Your part joins an underwater motor's strut and propeller guard to the flat underside of a plastic hull.

Datum: middle of the screw pattern, x aft.
- Six M6 pan-head screws at x -59, 0 and 59, y ±28, each with an 11 mm sealing washer. They pull the part onto a foam gasket and six nut heads.
- Strut: stainless tube with a 23 mm pilot, standing square to the plate at x -30, y 0. The motor's leads pass through its bore.
- Guard: an open stainless ring, 2 mm thick, from x 23 to x 71. Its ends come up at y ±37.
- Room: another flange ends at x -76; the hull's flat ends at x 75 and is 74.5 mm wide.

The propeller's 140 N acts forward, 147 mm below the hull's flat. Sea water and sand. We need 300 a year.

Strut and guard are both stainless, so a plate of 316 lets me weld all three into one frame. It is laser-cut, 148 x 74 x 4 mm. The width follows from the guard: its two ends butt on the long edges, and the plate closes the ring.

Taken to the middle of the plate, the strut brings 140 N x 143 mm = 20 N m. The weakest section runs across the pilot's hole, where 74 - 23.2 = 50.8 mm of width is left. Its modulus is 50.8 x 4² / 6 = 135 mm³. If the whole moment went to one side, the stress would be 148 MPa, still under the yield of 316. In fact the screw rows ahead of the strut and behind it share it.

The pilot's hole is 23.2 mm, which locates the strut for welding. The screw holes are 6.6 mm and take up some distortion from it. The 11 mm washers lie 3.5 mm inside the edge. The blank is tumbled, and the welds are polished so that salt finds no rough seams.

The model, in CadQuery:

```python
"""Mount plate."""

import cadquery as cq

PLATE_T, PLATE_L, PLATE_W, PLATE_X = 4, 148, 74, 400
PLATE_HOLES = [(x, y) for x in (-59, 0, 59) for y in (-28, 28)]
STRUT_X = 370
STRUT_PILOT_D = 23

result = (
    cq.Workplane("XY")
    .box(PLATE_L, PLATE_W, PLATE_T, centered=(True, True, False))
    .edges("|Z")
    .fillet(3)
    .faces(">Z")
    .workplane(origin=(0, 0, PLATE_T))
    .pushPoints(PLATE_HOLES)
    .hole(6.6)
    .faces(">Z")
    .workplane(origin=(0, 0, PLATE_T))
    .pushPoints([(STRUT_X - PLATE_X, 0)])
    .hole(STRUT_PILOT_D + 0.2)
)
```
